A U-shaped arm that throws a breaker's toggle is driven from one side and needs a plain bearing on the other. Taking the outer face of the arm's free leg as zero, the leg is 3 thick with a 10 mm hole that has flats 8 apart, and a fixed plate with a reamed 10 mm hole stands from 0.3 to 2.3 outside it. The bearing part goes in from outside, must not fall out, and carries up to 55 N through swings of 97°, greased, for thousands of transfers. Make 6,000 a year.

The stud should turn with the arm, so that the wear falls on a round journal in the reamed hole and not on the punched one. Two flats, 7.9 apart, are therefore milled on its inner end to fit the leg.

The journal is 9.9 in diameter. In the 2 mm plate 55 N gives 55 / (9.9 x 2) = 2.8 MPa, which greased free-cutting steel bears without hardening. It turns quickly from bar, and zinc keeps off rust.

A 12 mm head, 4 thick, stops 0.1 short of the fixed plate. Where the flats end, a shoulder meets the leg. Beyond the leg, a groove of 6 diameter and 0.75 width takes a standard clip, with 0.3 of play for the sheet's tolerance. The whole stud is 12.2 long.

The model, in OpenSCAD:

```openscad
// Arm stud.

$fn = 96;

RUN = 0.1;  // play of a pin in a reamed hole
LEAD_IN = 0.4;  // chamfer at the end of a shaft
TAB_X = 23;
TAB_W = 20;
SIDE_PLATE_X = TAB_X + TAB_W / 2;  // outer face
SWING_T = 3;
SWING_W = 61.4;
JOURNAL = 10;
JOURNAL_FLATS = 8;
ARM_SHAFT_D = 12;
SHAFT_FLATS = JOURNAL_FLATS - RUN;  // they go into the punched hole in the arm's leg
CLIP_GROOVE = 6;
CLIP_GROOVE_W = 0.75;
CLIP_PLAY = 0.3;  // between a clip and the plate that it keeps, for the plate's rolling tolerance

CLIP_END = 2.8;  // a shaft's length beyond what its clip holds
ARM_STUD_HEAD = 4;
ARM_STUD_GROOVE = -SWING_T - CLIP_PLAY - CLIP_GROOVE_W;

eps = 0.01;

// The groove of an E-clip DIN 6799 6, from z upward.
module clip_groove(z) {
    translate([0, 0, z])
        linear_extrude(CLIP_GROOVE_W)
            difference() {
                circle(d = 2 * JOURNAL);
                circle(d = CLIP_GROOVE);
            }
}

// What is milled off a journal to leave its two flats.
module beside_flats() {
    difference() {
        circle(d = ARM_SHAFT_D);
        square([SHAFT_FLATS, 2 * JOURNAL], center = true);
    }
}

module arm_stud_profile() {
    journal = (JOURNAL - RUN) / 2;
    head = ARM_SHAFT_D / 2;
    tip = -SWING_T - CLIP_END;
    neck = SIDE_PLATE_X + RUN - SWING_W / 2;
    polygon([
        [0, tip],
        [journal - LEAD_IN, tip],
        [journal, tip + LEAD_IN],
        [journal, neck],
        [head, neck],
        [head, neck + ARM_STUD_HEAD],
        [0, neck + ARM_STUD_HEAD]
    ]);
}

module stud() {
    difference() {
        rotate_extrude() arm_stud_profile();
        translate([0, 0, -SWING_T - CLIP_END - eps])
            linear_extrude(SWING_T + CLIP_END + eps) beside_flats();
        clip_groove(ARM_STUD_GROOVE);
    }
}

stud();
```
